This hollow shaft carries a welding robot's forearm and lets it roll. Distances run forward from the shaft's rear end.

- Bearings: a matched pair, 90 mm bore, 26 mm wide together, from 6 to 32 mm.
- Drive gear: slips over the first 6 mm and clamps the bearings' inner rings. It must be held before the forearm is on.
- Forearm: seats at 58 mm, in a bore 100 mm across and 3 mm deep, with eight M5 threads on an 80 mm circle at multiples of 30°, leaving out 0, 90, 180 and 270°. The bolts come through from the gear's side.
- Lip seal: for a 100 mm track, from 47 to 54 mm.
- Inside: a sleeve 70 mm across round the torch cable. Four 4 mm motor leads, side by side, pass outside that sleeve at 0°.
- Load: about 240 N m of bending in motion, 45 N m of torque.
- 4,000 a year.

The interfaces ask for a short tube with a bearing seat, a shoulder and a seal track. I turn it from C45 tube, which can be induction-hardened where the lip runs. That track is then ground together with the bearing seat.

The seat is 90.011 mm, a light press fit. A 97 mm shoulder at 32 mm stops the bearings without touching their outer rings. The front is 99.96 mm, and serves as both seal track and spigot in the forearm. The seal slides on over its front edge, where the 0.5 mm chamfer starts at 98.96 mm, while a lip for 100 mm wants a gentle slope from about 95 mm. At 30° that slope would be over 4 mm long and eat up the 3 mm spigot, so the chamfer stays, and the seal is fitted over a sleeve that tapers from 95 mm and covers the edge with a skirt 0.3 mm thick and 3 mm long. The skirt ends at 55 mm, ahead of the seal, so the sleeve draws off forward once the seal is in place. Whoever changes the seal later needs the sleeve too, or the new lip may be cut.

Four leads need 16 mm side by side, so a groove 20 mm wide and 5 mm deep runs along the 70 mm bore. Eight 5.5 mm holes pass the forearm's bolts. Three M5 threads at 90, 180 and 270° hold the gear; the groove takes the fourth place.

The holes leave 2.25 mm to the bearing seat, which looks thin. But bending gives only 240,000 / 45,400 = 5 MPa in the plain tube, so even half the section would do.

The model, in CadQuery:

```python
"""Roll shaft."""

import math
import cadquery as cq

LEAD_IN = 0.5
PLAY = 0.04
JOURNAL = 0.011  # the interference of a bearing's seat
PITCH = {5: 0.8}
TAP_DRILL = {5: 4.2}
CLEARANCE = {5: 5.5}
DRILL_POINT = 140
ROLL_BEARING, ROLL_BEARING_X, ROLL_SEAL = (90, 115, 13), 198, (100, 114, 7)
ROLL_SHAFT_X = (192, 250)
ROLL_BORE = 70
ROLL_CIRCLE = 80
LEAD_GROOVE = (20, 5)


def polar(radius, angle, x=0, y=0):
    return x + radius * math.cos(math.radians(angle)), y + radius * math.sin(math.radians(angle))


def tapped(size, depth):
    """The cutter of a tapped hole that goes up from z = 0."""
    drill_depth = depth + 2 * PITCH[size]
    point = TAP_DRILL[size] / 2 / math.tan(math.radians(DRILL_POINT / 2))
    return (
        cq.Workplane("XZ")
        .polyline([
            (0, -1),
            (size / 2, -1),
            (size / 2, depth),
            (TAP_DRILL[size] / 2, depth),
            (TAP_DRILL[size] / 2, drill_depth),
            (0, drill_depth + point),
        ])
        .close()
        .revolve(360, (0, 0), (0, 1))
    )


ROLL_BOLTS = [polar(ROLL_CIRCLE / 2, angle) for angle in range(0, 360, 30) if angle % 90]
C = LEAD_IN
SHAFT_LENGTH, SHAFT_SEAT = ROLL_SHAFT_X[1] - ROLL_SHAFT_X[0], ROLL_BEARING_X + 2 * ROLL_BEARING[2] - ROLL_SHAFT_X[0]

# The front chamfer is too short to lead the seal's lip on, so the seal is fitted over a tapered sleeve that covers this edge
shaft = (
    cq.Workplane("XY")
    .circle((ROLL_BEARING[0] + JOURNAL) / 2)
    .extrude(SHAFT_SEAT)
    .union(cq.Workplane("XY", origin=(0, 0, SHAFT_SEAT)).circle((ROLL_BEARING[0] + 7) / 2).extrude(3))
    .union(
        cq.Workplane("XY", origin=(0, 0, SHAFT_SEAT + 3))
        .circle((ROLL_SEAL[0] - PLAY) / 2)
        .extrude(SHAFT_LENGTH - SHAFT_SEAT - 3)
    )
    .cut(cq.Workplane("XY").circle(ROLL_BORE / 2).extrude(SHAFT_LENGTH))
    .faces("<Z or >Z")
    .edges()
    .chamfer(C)
)

ROLL_SHAFT_HOLES = cq.Workplane("XY").pushPoints(ROLL_BOLTS).circle(CLEARANCE[5] / 2).extrude(SHAFT_LENGTH)
tap = tapped(5, 12).val()
ROLL_SHAFT_TAPS = (
    cq.Workplane("XY")
    .pushPoints([polar(ROLL_CIRCLE / 2, angle) for angle in (90, 180, 270)])
    .eachpoint(lambda loc: tap.moved(loc))
)
width, rise = LEAD_GROOVE
keyway = cq.Workplane("XY").box(ROLL_BORE / 2 + rise, width, SHAFT_LENGTH, centered=(False, True, False))

result = shaft.cut(ROLL_SHAFT_HOLES).cut(ROLL_SHAFT_TAPS).cut(keyway)
```
